At each end of a sliding gripper finger, something has to keep two rows of loose 2.5 mm balls from rolling out. From the middle of the foot's lower edge, the end face is 10 mm wide and 6.4 mm high, the ball centres lie 2.1 mm up and 5.3 mm to either side, and the guide's channel has its floor 0.3 mm below and its walls 5.9 mm to each side, opened by ball grooves at the height of the balls. Three rivets with 1.6 mm heads of 90° and 1.2 mm shanks hold the piece, 4.8 mm up in the middle and 1.9 mm up at 2.2 mm to each side; its outer face must stand 0.6 mm from the foot with nothing proud, since it meets its counterpart as the closing stop with up to 69 N. Yearly need: 80,000.

A flat plate does both jobs, stop and ball retainer. I stamp it from 0.6 mm stainless 304 in a progressive die that pierces, countersinks and blanks it; 80,000 a year pays for the die.

Two lobes stick out at the height of the balls and reach about 6.3 mm from the middle. That is well past the ball centres at 5.3 mm, so a ball cannot slip by, and the lobes run inside the guide's own grooves. Below them the plate narrows to 4.6 mm each side. It is 6.3 mm high, just within the foot. Corners are rounded at 0.5 mm.

The holes are 1.25 mm, sunk at 90° to 1.8 mm, so a 1.6 mm head lies 0.1 mm below the face and the plates meet flat. The closing force passes straight through the plate into the foot, without loading the rivets.

The part in build123d (millimetres):

```python
"""Ball stopper. Its lobes close the raceways; three countersunk rivets place it on the foot and hold it.

The origin lies in the middle of the foot's lower edge; up is -x, and z points away from the foot.
"""

from build123d import *

FLOOR_T = 5
RACE_H, RACE_Z = 7.4, 5.3  # ball centres, ahead of the gripper's body and to either side of the middle
JAW_SEAT, JAW_SEAT_BAND = 10, 0.02  # the user's jaws fit a width of 10 +0/-0.05, so the whole band lies under size
FINGER_W = JAW_SEAT - JAW_SEAT_BAND
FOOT_LIFT = 0.3
SOLE_H = FLOOR_T + FOOT_LIFT  # the foot's underside, ahead of the body
STOPPER_T, STOPPER_H, STOPPER_HEEL, STOPPER_LOBE, STOPPER_R = 0.6, 6.3, 4.6, RACE_Z + 1.1, 0.5
RIVETS, RIVET_HEAD_D = [(-4.8, 0), (-1.9, 2.2), (-1.9, -2.2)], 1.6  # drive rivets, as a weld would crack the hardened foot
RIVET_SINK = 0.1
STOPPER_HOLE_D, STOPPER_SINK_D = 1.25, RIVET_HEAD_D + 2 * RIVET_SINK  # countersunk at 90 degrees
FOOT_RACE = SOLE_H - RACE_H
STOPPER_HALF = [(0, STOPPER_HEEL), (FOOT_RACE, STOPPER_LOBE), (2 * FOOT_RACE, FINGER_W / 2), (-STOPPER_H, FINGER_W / 2)]
STOPPER_OUTLINE = STOPPER_HALF + [(x, -y) for x, y in reversed(STOPPER_HALF)]

with BuildPart() as stopper:
    with BuildSketch() as blank:
        Polygon(*STOPPER_OUTLINE, align=None)
        fillet(blank.vertices(), STOPPER_R)
    extrude(amount=STOPPER_T)
    with Locations(*[(*place, STOPPER_T) for place in RIVETS]):
        CounterSinkHole(STOPPER_HOLE_D / 2, STOPPER_SINK_D / 2, counter_sink_angle=90)

result = stopper.part
```
